The base motor of a robot hangs upright in the pedestal and drives a belt. A part is needed to hang it from and to set the belt's tension. Origin: the motor's axis, with y toward the driven pulley.

- Motor: 80 mm square, 2.9 kg, pilot 70 mm. Its 10 mm flange has four holes for M6 on a 90 mm circle, on the diagonals.
- Pedestal: four bosses, facing down, with M5 threads 10.5 mm deep at x = ±48, y = 10 and 26 mm.
- The motor must move at least 1 mm each way along y, then be locked.
- Belt: net pull up to 250 N, along y.
- Space between the pedestal's walls: 118 mm across x.
- Enclosed and dry.
- 400 a year, at low cost.

All that is asked lies in one plane, so a flat plate does it. A laser cuts the outline, pilot hole and slots from S235 without tooling, and only the motor's threads are added afterwards. Zinc keeps rust off.

The plate is 6 mm thick, so that each M6 screw has a full 6 mm of thread: 16 mm screws pass the 10 mm flange and end flush. The outline runs tight round the four motor screws and the four slots. It measures 110 × 80 mm and leaves almost 4 mm to each wall.

The slots are 5.5 mm wide and run along y, with 1.5 mm of travel each way. They lie beside the motor, where a hex driver reaches them from below. Friction holds the setting. Even at twice the net pull, to allow for pretension, each M5 screw holds 500 / 4 = 125 N.

The 70.2 mm hole centres the motor on its pilot.

CAD program (CadQuery, mm):

```python
"""J1 motor plate. Slides in its slots to tighten the belt."""

import math
import cadquery as cq

CLEAR = {3: 3.4, 4: 4.5, 5: 5.5, 6: 6.6, 10: 11}
SERVO_PILOT, SERVO_PCD, SERVO_SCREW = 70, 90, 6
PLATE, SCREW = 6, 5
EARS = [(u, v) for u in (-48, 48) for v in (10, 26)]
PLATE_CORNER, EAR_MARGIN = 8, 2.2  # of a motor plate, round a screw of that size
SLOT_TRAVEL = 1.5


def outline(circles):
    """The line that runs anticlockwise round the circles."""
    pairs = list(zip(circles, circles[1:] + circles[:1]))
    ways = [math.atan2(b[1] - a[1], b[0] - a[0]) - math.asin((b[2] - a[2]) / math.dist(a[:2], b[:2])) for a, b in pairs]

    def on(c, way):
        return c[0] + c[2] * math.sin(way), c[1] - c[2] * math.cos(way)

    line = cq.Workplane("XY").moveTo(*on(circles[0], ways[-1]))
    for k, (a, b) in enumerate(pairs):
        sweep = (ways[k] - ways[k - 1]) % math.tau
        line = line.threePointArc(on(a, ways[k - 1] + sweep / 2), on(a, ways[k])).lineTo(*on(b, ways[k]))
    return line.close()


s = SERVO_PCD / 2 * math.sqrt(0.5)
corners = [(x, y, PLATE_CORNER) for x in (-s, s) for y in (-s, s)]
ears = [(u, v, SCREW + EAR_MARGIN) for u, v in EARS]
circles = sorted(corners + ears, key=lambda c: math.atan2(c[1], c[0]))

result = (
    outline(circles)
    .extrude(PLATE)
    .faces(">Z")
    .workplane(origin=(0, 0, 0))
    .hole(SERVO_PILOT + 0.2)
    # motor screws
    .polarArray(SERVO_PCD / 2, 45, 360, 4)
    .hole(SERVO_SCREW)
    .pushPoints(EARS)
    .slot2D(2 * SLOT_TRAVEL + CLEAR[SCREW], CLEAR[SCREW], 90)
    .cutThruAll()
)
```
